An actuator body is bolted together from several sections, and its 20 kN thrust tries to pull them apart. I want a plate on each side to tie front to rear. The same pair should be the feet when a fitter sets the 22 kg unit down on its rear end.

Measure from the front face of the front flange. The flange is 12 mm thick and stands 2.5 mm proud of the body's side flat. M6 threads wait at 7, 47 and 233 mm, in two rows 47 mm apart. The rear cover ends at 258 mm and the connectors on top at 257 mm.

You have 27 mm outward from the body's flat. Screw heads mustn't stick out. The plates see spatter and knocks. We need 1,000 a year.

A straight tie with one step in it suits 6061-T6 flat bar, milled inner face first. The plate is 290 × 80 × 17.5 mm.

Across the inner face runs a groove 2.5 mm deep and 15.5 mm wide. Its front wall hooks over the flange's front face, so at this end the plate takes its share of the pull directly and not only by screw friction. The lip left in front is 3 mm long. The groove is 3.5 mm wider than the flange, so only that front wall has to locate.

Six counterbores 8.5 mm deep sink the 6 mm screw heads by 2.5 mm and leave 9 mm under them, or 6.5 mm at the groove. The rear end reaches 287 mm, 29 mm past the cover, so the unit stands on the plates. Outer edges have a 1 mm chamfer for handling.

The part in build123d (millimetres):

```python
"""Side plate.

x runs rearward from the plate's front end, 3 mm ahead of the flange's front face; z points outward from the body's flat.
"""

from build123d import *

LEAD = 1  # chamfer on the outer edges
CLEARANCE = {3: 3.4, 4: 4.5, 5: 5.5, 6: 6.6}
COUNTERBORE = {5: 10, 6: 11}
BODY_AF = 135
FLANGE_W = 140
PLATE_L, PLATE_H, PLATE_T, PLATE_X = 290, 80, 17.5, -3
PLATE_GROOVE_W, PLATE_GROOVE = 15.5, (FLANGE_W - BODY_AF) / 2
PLATE_M, PLATE_SCREW_XS, PLATE_ROWS, PLATE_SINK = 6, (7, 47, 233), 47, 8.5
DOWN = (Align.CENTER, Align.CENTER, Align.MAX)


def on_face(z, way, points):
    """Places at (x, y) on a face at height z that looks inward (-1) or outward (1)."""
    return [Plane((x, y, z), z_dir=(0, 0, way)).location for x, y in points]


def blind_hole(d, depth):
    Cylinder(d / 2, depth, align=DOWN, mode=Mode.SUBTRACT)


def counterbored_hole(m, sink, depth):
    blind_hole(COUNTERBORE[m], sink)
    blind_hole(CLEARANCE[m], depth)


PLATE_POINTS = [(x - PLATE_X, row * PLATE_ROWS / 2) for x in PLATE_SCREW_XS for row in (1, -1)]

with BuildPart() as plate:
    Box(PLATE_L, PLATE_H, PLATE_T, align=(Align.MIN, Align.CENTER, Align.MIN))
    chamfer(plate.edges().group_by(Axis.Z)[-1], LEAD)
    with Locations((-PLATE_X, 0, 0)):  # the groove hooks over the flange
        Box(PLATE_GROOVE_W, PLATE_H, PLATE_GROOVE, align=(Align.MIN, Align.CENTER, Align.MIN), mode=Mode.SUBTRACT)
    with Locations(*on_face(PLATE_T, 1, PLATE_POINTS)):
        counterbored_hole(PLATE_M, PLATE_SINK, PLATE_T)

result = plate.part
```
